On the fixed side of a robot feedthrough, this cover closes the brush chamber, holds the input connector and carries the brushes. Datum: middle of its seat, y down, z outwards.
- Seat: a flat with a 26 × 14 window, 3 mm corners; M2.5 threads at x = ±16.5, y = ±5.5; a 3 mm pin at x = -17.2 standing 3 mm out.
- Brush block: its board's outer face lies at z = -2.4. M2 × 20 screws at x = ±10.5, y = 0, with 0.3 mm washers, end at z = -8.5. Dowels of 2 mm at x = ±10.2, y = 3.6 stand 1.9 mm out. It must come out with the cover and fit one way round.
- Leads: a plug on the board's outer face, 3.2 × 9.3 at x = 5.25, y = 0, reaches z = 3.3; its leads fold out to about z = 6 on their way to the connector.
- Connector: M12 × 1, with a 150 N sideways pull 14 mm out.
- A second connector turns past at y = 21; 20 mm cable plugs must clear each other.
- Housing above y = -10.5, turning cover below y = 11.
- IP54. 400 a year.

Two 20 mm plugs need more than 20 mm between their axes. I set the connector 2 mm above the middle, which makes 23.

The cover is milled from 6061-T6, 40 × 20 × 13.5, so it keeps 0.5 mm to the housing and 1 mm to the turning cover. A spigot of 25.9 × 13.9 fills the window and reaches 2.4 mm in, where the brush block bears on it. A groove round the spigot, 0.8 deep, squeezes a 1 mm O-ring by 20 % while the faces meet metal to metal.

A 16 × 12.4 pocket makes room for the leads and leaves a 5 mm wall for the M12 thread. The snag gives 150 × 27.5 = 4.1 N m. Pulling up or down is worst, with about 133 N on each of the two far M2.5 screws.

The brush block's screws go in from outside, with seats at z = 11.2 that leave their heads flush. Its dowel holes lie off centre, and a hole for the seat's pin keys the cover itself.

The model, in CadQuery:

```python
"""Stator cover."""

from math import radians, tan
import cadquery as cq


class Drilling:
    """A drilled hole; with size it is reamed, with size and pitch tapped."""

    def __init__(self, d, depth, mouth=0, size=0, length=0, pitch=0):
        self.d = d
        self.depth = depth      # to the end of the full diameter
        self.mouth = mouth      # 90 degree countersink
        self.size = size
        self.length = length    # reamed or tapped depth
        self.pitch = pitch


DRILL_POINT = 140
EDGE = 0.5              # usual chamfer
SMALL_EDGE = 0.3
DOWEL_FIT = 0.02       # the brush block's dowels are this free in their holes, in the block and in the cover
COVER_W, COVER_T, COVER_R = 40, 13.5, 4
STATOR_COVER_H = 20
FLAT_Y = 43
WINDOW_W, WINDOW_H, WINDOW_R, WINDOW_PLAY = 26, 14, 3, 0.1
COVER_SPIGOT_W, COVER_SPIGOT_H = WINDOW_W - WINDOW_PLAY, WINDOW_H - WINDOW_PLAY
COVER_GROOVE_W = 1.5
COVER_GROOVE_DEPTH = 0.8
POCKET_W, POCKET_H, COVER_WALL = 16, 12.4, 5
COVER_KEY_AT, COVER_KEY_HOLE = (-17.2, 0), Drilling(3.3, 3.5, 3.8)      # a pin at one end: a cover seats one way round only
COVER_SCREWS = [(x, y) for x in (-16.5, 16.5) for y in (-5.5, 5.5)]
COVER_HOLE_D = 2.9
COVER_SEAT_D = 5
COVER_SEAT = 7.5
M12_D = 12
M12_PITCH = 1
INPUT_AT = (0, -2)
CONNECTOR_THREAD = Drilling(11, 7.5, 12.4, M12_D, 7, M12_PITCH)
BOARD_T = 1.6
BOARD_Y = 39
BOARD_SCREW_X = 10.5
BOARD_SCREWS = [(-BOARD_SCREW_X, 0), (BOARD_SCREW_X, 0)]
BOARD_DOWELS = [(x, 3.6) for x in (-10.2, 10.2)]        # both near one edge: the brush block fits its cover one way round only
COVER_SPIGOT = FLAT_Y - BOARD_Y - BOARD_T
COMB_T = 4.5
COMB_DOWEL_D = 2
COVER_DOWEL = Drilling(1.8, 3.5, 2.5, COMB_DOWEL_D + DOWEL_FIT, 2.5)
COMB_SCREW_L, COMB_SCREW_HOLE_D, COMB_SCREW_SEAT_D = 20, 2.3, 5.2
SEALING_WASHER_T = 0.3
COMB_SCREW_SEAT = COMB_SCREW_L - SEALING_WASHER_T - COVER_SPIGOT - BOARD_T - COMB_T


def drill(hole):
    """The solid that a Drilling removes, down from the origin."""
    neck = hole.size or hole.d
    outline = [(0, 0), (hole.mouth, 0), (neck, (neck - hole.mouth) / 2)] if hole.mouth else [(0, 0), (neck, 0)]
    if hole.size:
        outline += [(hole.size, -hole.length), (hole.d, -hole.length)]
    outline += [(hole.d, -hole.depth), (0, -hole.depth - hole.d / 2 / tan(radians(DRILL_POINT / 2)))]
    return (
        cq.Workplane("XZ")
        .polyline([(d / 2, z) for d, z in outline])
        .close()
        .revolve(360, (0, 0), (0, 1))
    )


def drill_up(hole):
    return drill(hole).rotate((0, 0, 0), (1, 0, 0), 180)


def rounded_block(width, height, radius, z, length):
    return (
        cq.Workplane("XY", origin=(0, 0, z))
        .rect(width, height)
        .extrude(length)
        .edges("|Z")
        .fillet(radius)
    )


body = (
    cq.Workplane("XY")
    .box(COVER_W, STATOR_COVER_H, COVER_T, centered=(True, True, False))
    .edges("|Y and >Z")
    .fillet(COVER_R)
    .faces("|Y")
    .edges("not <Z")
    .chamfer(EDGE)
)

# Seal groove, spigot, pocket and holes
body = body.cut(rounded_block(
    COVER_SPIGOT_W + 2 * COVER_GROOVE_W, COVER_SPIGOT_H + 2 * COVER_GROOVE_W, WINDOW_R + COVER_GROOVE_W,
    0, COVER_GROOVE_DEPTH,
))
body = body.union(rounded_block(
    COVER_SPIGOT_W, COVER_SPIGOT_H, WINDOW_R, -COVER_SPIGOT, COVER_SPIGOT + COVER_GROOVE_DEPTH,
))
body = body.faces("<Z").edges().chamfer(SMALL_EDGE)
body = body.cut(rounded_block(
    POCKET_W, POCKET_H, WINDOW_R, -COVER_SPIGOT, COVER_SPIGOT + COVER_T - COVER_WALL,
))
body = body.cut(drill(CONNECTOR_THREAD).translate((*INPUT_AT, COVER_T)))

top = cq.Workplane("XY", origin=(0, 0, COVER_T))
body = (
    body.copyWorkplane(top)
    .pushPoints(COVER_SCREWS)
    .cboreHole(COVER_HOLE_D, COVER_SEAT_D, COVER_T - COVER_SEAT)
)
body = body.cut(drill_up(COVER_KEY_HOLE).translate((*COVER_KEY_AT, 0)))

# The brush block is dowelled to the spigot and screwed from outside, clear of the brushes
for at in BOARD_DOWELS:
    body = body.cut(drill_up(COVER_DOWEL).translate((*at, -COVER_SPIGOT)))
body = (
    body.copyWorkplane(top)
    .pushPoints(BOARD_SCREWS)
    .cboreHole(COMB_SCREW_HOLE_D, COMB_SCREW_SEAT_D, COVER_T - COMB_SCREW_SEAT)
)

result = body
```
